We need 600 of these a year, two per robot. Each is the core of an end stop for a robot's shoulder joint. It stands in a 22 mm bore, 26 mm deep, in an iron casting; an M8 thread, 17 mm deep, continues from the bore's floor. Measured from the casting's face, a polyurethane sleeve 32 mm across and 26 mm high, with a 21.6 mm bore, is pushed over the part that stands out. The arm strikes the sleeve sideways.

At the drive's peak the push is 11 kN, centred 20 mm above the face, and the pin must take that without yielding. A runaway at full speed brings about 180 J. The pin may then bend, but must not snap, and will be replaced. It works in shop air with grinding dust.

Two load cases set the material: no yield at 11 kN, and bending rather than breaking in a runaway. S355 left soft does both; a hardened pin could snap.

The pin is 21.96 mm across for its 22 mm bore, and 50 mm long: 26 mm sunk and 24 mm standing, 2 mm below the sleeve's end. A 9 mm hole runs through for an M8 screw. At the casting's face the section modulus is π(22⁴ − 9⁴)/(32 × 22) = 1,016 mm³, so 11 kN × 20 mm gives 217 MPa, against a yield of about 345 MPa.

The side load goes into the bore, so the screw only keeps the pin in. Its head sits in a 14 mm counterbore, 5 mm deep. That leaves 45 mm under the head, and a 60 mm screw gets 15 mm of thread.

Everything is round about one axis, so it is turned and drilled from bar, then blackened.

The part in FreeCAD (millimetres):

```python
"""Stop pin."""

import FreeCAD as App
import Part
from FreeCAD import Vector

SLIP = 0.04
STOP_PIN_D, STOP_PIN_SUNK, STOP_PIN_SEAT, STOP_PIN_H = 22, 26, 19, 24
BORE_D, HEAD_D = 9, 14
EDGE = 0.5  # chamfer

outside_d = STOP_PIN_D - SLIP

# (diameter, level) rising
outside = [
    (outside_d - 2 * EDGE, -STOP_PIN_SUNK),
    (outside_d, -STOP_PIN_SUNK + EDGE),
    (outside_d, STOP_PIN_H - EDGE),
    (outside_d - 2 * EDGE, STOP_PIN_H),
]
inside = [
    (BORE_D + 2 * EDGE, -STOP_PIN_SUNK),
    (BORE_D, -STOP_PIN_SUNK + EDGE),
    (BORE_D, STOP_PIN_SEAT - EDGE),
    (BORE_D + 2 * EDGE, STOP_PIN_SEAT),
    (HEAD_D, STOP_PIN_SEAT),
    (HEAD_D, STOP_PIN_H - EDGE),
    (HEAD_D + 2 * EDGE, STOP_PIN_H),
]

points = [Vector(d / 2, 0, z) for d, z in outside + inside[::-1]]
half_section = Part.Face(Part.makePolygon(points + points[:1]))

result = half_section.revolve(Vector(0, 0, 0), Vector(0, 0, 1), 360)
Part.show(result)
```
